An automaton bird needs the right half of its body, which closes on the left half in the middle plane and, lying down, has 4 mm from that plane to a flap beneath it. From a datum on the post's axis, 0.4 mm above the post: a 3.1 mm collar reaches 2.4 mm up; a 0.76 mm blade in the middle plane rises by up to 0.65 mm to drive tail and beak, which turn on 0.6 mm pins, 2 mm long, 3.5 back and 4.5 up, and 7.1 forward and 12.9 up. The wing's 0.4 mm axle leaves the wing 3.1 forward, 6.1 up and 2.9 out, and slants inward and up at 35 degrees to a crank between two 0.6 mm pins, which ride on the blade and reach 1.3 mm from the middle plane, 1.4 forward and 7.2 up, and 2.0 forward and 8.2 up; a 1.3 mm glass eye sits 6.4 forward and 14.3 up. A fixed upper beak, 0.88 mm thick, lies in the middle plane; its back end is 7.9 forward and 13.6 to 14.1 up. Twelve a year.

The body must look round and still be thin enough to lie above the flap. I give it a smooth form 21 mm long that rises toward the head at 45 degrees, at most 3.5 mm from the middle plane, and cut a flat on the flank so that the wing doesn't add its full thickness.

Inside, I hollow only for what moves or is held there. A slot 0.45 mm deep gives the blade 0.07 mm at its side and follows its travel; the upper beak sits in it too. A chamber 1.45 mm deep takes the wing's crank and the two pins. The socket for the collar is 3.175 mm wide, and the pin holes are 1.05 mm deep, half a pin each.

The axle's hole is 0.5 mm and meets the flank at a slant, where a fine drill would wander. So a 0.8 mm spot face, square to the axle, comes first; the wing hides it. C360 brass takes this fine carving well. The shell is milled from sheet held on tape, inside and outside, drilled on an angle plate and painted.

The model, in FreeCAD:

```python
"""Right shell, about the brief's datum: X toward the tail, Y up, Z to the bird's left.

It is built as the left shell and mirrored to below z = 0. The lifter is the blade.
"""

import math
import FreeCAD as App
import Part
from FreeCAD import Vector


def polar(centre, radius, angle):
    return Vector(centre[0] + radius * math.cos(math.radians(angle)), centre[1] + radius * math.sin(math.radians(angle)), 0)


def bearing(a, b):
    return math.degrees(math.atan2(b[1] - a[1], b[0] - a[0]))


PLAY = 0.04
SEAM = 0.05
STEM_TOP = 32.8
WIRE_LIFT = 0.65
BIRD_Z, BIRD_SLANT, BIRD_FULL = 30.4, -45, 2.3
BODY_ROWS = [(-16.5, 5.2, 5.8, 0.3), (-16.2, 4.1, 6.8, 1.3), (-15.4, 3.1, 7.6, 2.15), (-14.2, 2.5, 8, 2.55), (-12, 1.6, 7.5, 2.6), (-10.2, 0.6, 6.8, 2.75), (-8.2, -0.5, 6.5, 3.2), (-6.2, -1.1, 6.7, 3.5),
             (-3.6, -0.7, 7.3, 3.5), (-1, 0.6, 7.7, 3.1), (1.3, 2.8, 8.1, 2.4), (3.2, 5.2, 8.4, 1.8), (4.3, 6.6, 8.4, 1.3), (4.8, 7.5, 8.1, 0.5)]
WING_ROOT, WING_LEAN, WING_DROOP, WING_GAP, WING_AXLE, WING_TILT, WING_WIRE = Vector(-4.3, 6.3, 3.15), (0.19, 0.08), 0.15, 0.3, 1.2, 35, 0.4
WING_CRANK, WING_RETURN, WING_CRANK_Z, WING_CHAMBER = 1.7, 1.1, 0.7, 1.45
SPOT_D = 0.8
SHELL_SPOT = 0.75
BLADE_ROOM = 0.45
BIRD_PIN = 0.6
TAIL_PIVOT = (3.5, 4.5)
BEAK_PIVOT = (-7.1, 12.9)
EYE = (-6.4, 14.3)
EYE_D = 1.3
EYE_SEAT = 2.1
COLLAR_SOCKET = 3.175
WING_X = Vector(1, -WING_DROOP, WING_LEAN[1] * WING_DROOP - WING_LEAN[0]).normalize()
WING_NORMAL = Vector(WING_LEAN[0], WING_LEAN[1], 1).normalize()
WING_AXIS = Vector(0, -math.sin(math.radians(WING_TILT)), math.cos(math.radians(WING_TILT)))
WING_PIVOT = WING_ROOT + WING_X * WING_AXLE
WING_ELBOW = WING_PIVOT - WING_AXIS * ((WING_PIVOT.z - WING_CRANK_Z) / WING_AXIS.z)
CROSS_PIN = WING_ELBOW.x + WING_CRANK, WING_ELBOW.y - (WING_WIRE + BIRD_PIN) / 2
RETURN_PIN = WING_ELBOW.x + WING_RETURN, WING_ELBOW.y + (WING_WIRE + BIRD_PIN) / 2 + PLAY


def disc(d, point):
    return Part.Face(Part.Wire(Part.Circle(Vector(point[0], point[1], 0), Vector(0, 0, 1), d / 2).toShape()))


def panel(x0, x1, y0, y1, r):
    """A rectangle with round corners."""
    corners = [(x1 - r, y1 - r), (x0 + r, y1 - r), (x0 + r, y0 + r), (x1 - r, y0 + r)]
    edges = []
    for i, corner in enumerate(corners):
        end = polar(corner, r, 90 * i + 90)
        edges.append(Part.Arc(polar(corner, r, 90 * i), polar(corner, r, 90 * i + 45), end).toShape())
        edges.append(Part.LineSegment(end, polar(corners[(i + 1) % 4], r, 90 * i + 90)).toShape())
    return Part.Face(Part.Wire(edges))


def taper(a, ra, b, rb):
    """A finger from a round of radius ra to one of rb."""
    way = bearing(a, b)
    lean = math.degrees(math.acos((ra - rb) / math.dist(a, b)))
    p, q, r, s = polar(a, ra, way - lean), polar(b, rb, way - lean), polar(b, rb, way + lean), polar(a, ra, way + lean)
    return Part.Face(Part.Wire([
        Part.LineSegment(p, q).toShape(),
        Part.Arc(q, polar(b, rb, way), r).toShape(),
        Part.LineSegment(r, s).toShape(),
        Part.Arc(s, polar(a, ra, way + 180), p).toShape(),
    ]))


def limb(points, width):
    """A strip with round ends through the points."""
    return [taper(a, width / 2, b, width / 2) for a, b in zip(points, points[1:])]


def pocket(faces, top):
    """The faces as one solid, from below the mid plane up to z = top."""
    solids = [face.translated(Vector(0, 0, -BLADE_ROOM)).extrude(Vector(0, 0, top + BLADE_ROOM)) for face in faces]
    return solids[0].multiFuse(solids[1:]).removeSplitter()


def rod(start, way, d, length):
    return Part.makeCylinder(d / 2, length, start, way)


def even(rows, count=30):
    """Rows at even steps, on curves that pass through the given ones without overshoot."""
    steps = [math.hypot(b[0] - a[0], max(abs(v - u) for u, v in zip(a[1:], b[1:]))) for a, b in zip(rows, rows[1:])]
    rates = [[(v - u) / h for u, v in zip(a, b)] for a, b, h in zip(rows, rows[1:], steps)]
    slopes = [rates[0], *([2 * p * q / (p + q) if p * q > 0 else 0 for p, q in zip(a, b)] for a, b in zip(rates, rates[1:])), rates[-1]]
    out = []
    for i in range(count):
        s, k = i * sum(steps) / (count - 1), 0
        while k < len(steps) - 1 and s > steps[k]:
            s, k = s - steps[k], k + 1
        t, h = s / steps[k], steps[k]
        out.append([(1 + 2 * t) * (1 - t) ** 2 * a + t * (1 - t) ** 2 * h * p + t * t * (3 - 2 * t) * b + t * t * (t - 1) * h * q for a, b, p, q in zip(rows[k], rows[k + 1], slopes[k], slopes[k + 1])])
    return out


def skin_point(row, angle):
    """A point round a row: angle 0 on the back, 90 on the flank, 180 under the belly."""
    x, low, high, wide = row
    c, s = math.cos(math.radians(angle)), math.sin(math.radians(angle))
    full = (abs(c) ** BIRD_FULL + abs(s) ** BIRD_FULL) ** (-1 / BIRD_FULL)
    return Vector(x, (low + high) / 2 + (high - low) / 2 * full * c, wide * full * s)


def half_loft(rows):
    """The half of a smooth body that lies above z = 0."""
    sections = []
    for row in even(rows):
        p = [skin_point(row, 15 * k) for k in range(13)]
        curve = Part.BSplineCurve()
        curve.interpolate(Points=p, Parameters=[float(k) for k in range(13)])
        sections.append(Part.Wire([curve.toShape(), Part.LineSegment(p[-1], p[0]).toShape()]))
    return Part.makeLoft(sections, True, False, False, 8)


LIFTER_FOOT = STEM_TOP - BIRD_Z + 0.03
SOCKET_TOP, BIRD_PIN_DEEP = LIFTER_FOOT + 0.8, 1.05
LIFTER_SPINE = [(-0.75, 3.6), (-0.75, 6), CROSS_PIN, (-4.3, 10.2), (-4.2, 13.5)]


def shell_room():
    """The room in the mid plane for lifter, tail lever and beak, with their travel."""
    return [
        *limb([(x, y + WIRE_LIFT / 2) for x, y in LIFTER_SPINE], 1.8),
        panel(-1.5, 1.5, LIFTER_FOOT - 0.3, 6.8, r=0.5),
        panel(-6, -3.5, 11.3, 14.6, r=0.5),
        disc(2.6, (CROSS_PIN[0], CROSS_PIN[1] + WIRE_LIFT / 2)),
        disc(2.3, (RETURN_PIN[0], RETURN_PIN[1] + WIRE_LIFT / 2)),
        taper((1, 5.3), 1.3, TAIL_PIVOT, 1),
        taper(TAIL_PIVOT, 1, (10, 1.4), 1.5),
        taper((-6.2, 12.95), 1, (-10, 12.3), 1.2),
        panel(-10, -7.85, 13, 14.55, r=0.4),
    ]


def wing_chamber():
    return [
        panel(WING_ELBOW.x - 0.6, CROSS_PIN[0] + 0.9, CROSS_PIN[1] - 0.6, CROSS_PIN[1] + 1.55, r=0.5),
        *limb([RETURN_PIN, (RETURN_PIN[0], RETURN_PIN[1] + WIRE_LIFT)], 0.9),
    ]


def make_left_shell():
    shell = half_loft(BODY_ROWS).rotated(Vector(0, 0, 0), Vector(0, 0, 1), BIRD_SLANT)
    # the flat over which the wing swings, WING_GAP clear of it at rest
    shell = shell.cut(Part.makeCylinder(40, 20, WING_ROOT - WING_NORMAL * WING_GAP, WING_NORMAL))
    shell = shell.cut(pocket(shell_room(), BLADE_ROOM))
    shell = shell.cut(pocket(wing_chamber(), WING_CHAMBER))
    rods = [
        rod(Vector(0, 0, 0), Vector(0, 1, 0), COLLAR_SOCKET, SOCKET_TOP),
        rod(WING_PIVOT - WING_AXIS * SHELL_SPOT, WING_AXIS, SPOT_D, 2),
        rod(WING_ELBOW, WING_AXIS, WING_WIRE + 0.1, 4),
        rod(Vector(*EYE, EYE_SEAT), Vector(0, 0, 1), EYE_D + SEAM, 2),
    ]
    for pivot in (TAIL_PIVOT, BEAK_PIVOT):
        rods.append(rod(Vector(*pivot, 0), Vector(0, 0, 1), BIRD_PIN + SEAM, BIRD_PIN_DEEP))
    for tool in rods:
        shell = shell.cut(tool)
    return shell.removeSplitter()


shape = make_left_shell()

result = shape.mirror(Vector(0, 0, 0), Vector(0, 0, 1))
Part.show(result)
```
